- Turns a robot's head left and right, 45° each way, at 45°/s.
- Sits on a vertical hollow sleeve, 35 across, with a seat for a 5 × 5 × 12 key that stands 2 mm proud. A spacer 38.4 across bears on its upper face, and an M35 nut clamps it from below.
- Driven by a steel pinion, module 1, 18 teeth, 9 wide, at 60 mm centres.
- A magnetic code ring, 64 outside, 39 inside and 2 thick, is glued on the upper face.
- An 8 mm dowel stands up from it at 40 mm radius and ends the travel in a slot of the fixed plate, whose underside is 12 mm above. With the head straight ahead, the dowel is in front and the key on the robot's left.
- Torque: 2.5 N·m from the motor. A 100 N shove, 200 mm off the axis, brings 20 N·m onto the dowel.
- Indoors, 150 a year.

Centres of 60 with an 18-tooth pinion leave 102 teeth. At 2.5 N·m the tooth force is 2.5 / 0.051 = 49 N, about 14 MPa at the root of an 8 mm face. That is light enough for 6061-T6, turned and then hobbed.

The shove matters more than the motor. It runs from sleeve to gear to dowel, so a key carries it and not a set screw: 20 / 0.0175 = 1.1 kN on 7 × 2 mm of straight flank is about 80 MPa. A hub 50 across and 8 long lets the key bear over its full length. An M4 screw above the keyway only takes up the key's play.

The upper face is flat for the code ring. The dowel's hole, 7.97 for a press fit, lies 4 mm outside the ring. Each tooth is thinned by 0.15 mm, so the mesh stays free if the centres come out slightly close.

CAD program (CadQuery, mm):

```python
"""Pan gear, drawn upside down: z = 0 is its upper face and z runs down; +y is the robot's front, +x its left."""

import math
import cadquery as cq

BACKLASH = 0.15  # of the module, off each gear: the centres may lie 0.2 close; at 0.25 the tips touch the roots
PIN_PRESS = 0.03
GEAR_W = 8
PAN_BEARING = (35, 47, 7)  # 6807
PAN_MODULE, PAN_TEETH = 1, 102
PAN_HUB_D = 50
PAN_HUB_L = 8
PAN_STOP_R = 40
DOWEL_D = 8
KEY_W = 5
KEYWAY_DEPTH = 2.3
SET_SCREW = 4
LEAD_IN = 0.4


def polar(r, angle):
    """x and y at an angle from -y, positive toward +x."""
    return r * math.sin(math.radians(angle)), -r * math.cos(math.radians(angle))


def toothed(module, teeth):
    """Outline of a 20 degree involute spur gear, with a tooth on +x."""
    pitch, pressure = module * teeth / 2, math.radians(20)
    base, root, tip = pitch * math.cos(pressure), pitch - 1.25 * module, pitch + 1.05 * module
    middle = root + 0.45 * (tip - root)

    def flank(r, k, side):
        roll = math.acos(base / r)
        half = (math.pi / 2 - BACKLASH) / teeth + math.tan(pressure) - pressure - math.tan(roll) + roll
        return polar(r, 90 + 360 * k / teeth + side * math.degrees(half))

    outline = cq.Workplane("XY").moveTo(*flank(root, 0, -1))
    for k in range(teeth):
        if k:
            outline = outline.lineTo(*flank(root, k, -1))
        outline = (
            outline.threePointArc(flank(middle, k, -1), flank(tip, k, -1))
            .lineTo(*flank(tip, k, 1))
            .threePointArc(flank(middle, k, 1), flank(root, k, 1))
        )
    return outline.close()


# blank, with a lead-in at both ends
wheel = (
    cq.Workplane("XY")
    .circle(PAN_MODULE * (PAN_TEETH + 2) / 2)
    .extrude(GEAR_W)
    .faces(">Z")
    .workplane()
    .circle(PAN_HUB_D / 2)
    .extrude(PAN_HUB_L)
    .faces(">Z")
    .workplane()
    .hole(PAN_BEARING[0] + 0.05)
    .faces("<Z or >Z")
    .edges()
    .chamfer(LEAD_IN)
)
wheel = wheel.intersect(toothed(PAN_MODULE, PAN_TEETH).extrude(30, both=True))

set_screw = cq.Workplane("YZ", origin=(0, 0, GEAR_W + PAN_HUB_L / 2)).circle(SET_SCREW / 2).extrude(PAN_HUB_D)
keyway = cq.Workplane("XY").box(
    PAN_BEARING[0] / 2 + KEYWAY_DEPTH, KEY_W, GEAR_W + PAN_HUB_L, centered=(False, True, False)
)  # keyway, under the set screw
dowel = cq.Workplane("XY").center(0, PAN_STOP_R).circle((DOWEL_D - PIN_PRESS) / 2).extrude(GEAR_W)  # for the stop dowel

result = wheel.cut(set_screw).cut(keyway).cut(dowel)
```
